- Job: close the open face of a small gear-type oil pump on the back of a vacuum pump, and form the end wall of its gear rooms.
- Datum: centre of the oil pump's round housing, on its open face.
- Housing: 105 mm diameter. It stands 6.8 mm proud of the plate behind it, and the cap should hide that step.
- Gear rooms: 33.4 mm diameter, centred at x = -17 and +12.2. The gears have 0.02 mm of end play on each side.
- Seal: an O-ring lies in the housing's face, in a groove from 39 to 41.6 mm radius.
- Four M6 clearance holes run through the housing at 47 mm radius, on the diagonals, to threads in the plate.
- Load: oil at up to 3 bar inside the ring.
- Oil inside, workshop air outside. 400 a year.

The cap has two jobs: a flat wall for the gears and a skirt over the housing. I turn it as a cup from continuously cast iron bar, 113 mm in diameter.

The floor is 5 mm thick. If 3 bar acted on everything inside the O-ring, the force would be 0.3 x π x 41.6² = 1.6 kN, or 410 N a screw. As a simply held disc of 47 mm radius, the floor would see about 33 MPa, which iron carries.

The skirt's bore is 105.2 mm, so it slips over the housing with 0.1 mm all round. It is 6.5 mm deep and stops 0.3 mm short of the plate, so the floor seats on the housing first. That matters, because the gears have only 0.02 mm of end play.

Four countersunk holes take M6 screws flush with the outside.

The part in build123d (millimetres):

```python
"""Rear cap."""

from math import cos, radians, sin
from build123d import *

BREAK = 0.5
OIL_PUMP_D = 105
CAP_D = 113
CAP_T = 11.5
CAP_WALL = 5
CAP_PLAY = 0.2
CAP_SCREW_R = 47
CLEAR = {4: 4.5, 5: 5.5, 6: 6.6, 8: 9, 10: 11, 12: 13.5, 16: 17.5}
SUNK_HEAD = 2.24
CUT = Mode.SUBTRACT


def polar(r, angle, centre=(0, 0)):
    return centre[0] + r * cos(radians(angle)), centre[1] + r * sin(radians(angle))


def circle_of(r, count, start=45, centre=(0, 0)):
    return [polar(r, start + k * 360 / count, centre) for k in range(count)]


def on_face(place, points, z=0):
    return [place * Pos(x, y, z) for x, y in points]


HERE = Location()
CAP_SCREWS = circle_of(CAP_SCREW_R, 4)


def outline(points, plane=Plane.XY, radius=0):
    """A closed outline on a plane. A third number on a point rounds that corner, and radius rounds them all."""
    with BuildSketch(plane) as sketch:
        with BuildLine():
            Polyline(*(point[:2] for point in points), close=True)
        make_face()
        if radius:
            fillet(sketch.vertices(), radius)
        for x, y, r in (point for point in points if len(point) == 3):
            fillet(sketch.vertices().sort_by_distance((x, y, 0))[0], r)
    return sketch.sketch


def turned(section, axis=Axis.Z, mode=Mode.ADD):
    """Revolves a half section, given as radius and length, that is filled in to the axis."""
    closed = [(0, section[0][1]), *section, (0, section[-1][1])]
    revolve(outline(closed, Plane.XZ if axis == Axis.Z else Plane.XY), axis, mode=mode)


def sink(places, profile):
    """Cuts a round hole of that half section at each place."""
    with BuildPart() as tool:
        revolve(outline([(0, profile[0][1]), *profile], Plane.XZ), Axis.Z)
    with Locations(*places):
        add(tool.part, mode=CUT)


def countersink(places, size, depth):
    head, r = SUNK_HEAD * size / 2, CLEAR[size] / 2
    sink(places, [(head, 0), (r, r - head), (r, -depth), (0, -depth)])


def barrel(d, start, end, first=0, last=0):
    """Half section of a plain round, with a chamfer at either end."""
    r = d / 2
    return ([(r - first, start)] if first else []) + [(r, start + abs(first)), (r, end - abs(last))] + ([(r - last, end)] if last else [])


def rear_cap_sections():
    """The outside, and the inside of the skirt. The face that covers the gears lies at z = 0."""
    lip = CAP_WALL - CAP_T
    return barrel(CAP_D, lip, CAP_WALL, last=BREAK), barrel(OIL_PUMP_D + CAP_PLAY, lip, 0, first=-BREAK)


outside, inside = rear_cap_sections()
with BuildPart() as cap:
    turned(outside)
    turned(inside, mode=CUT)
    countersink(on_face(HERE, CAP_SCREWS, CAP_WALL), 6, CAP_WALL)

result = cap.part
```
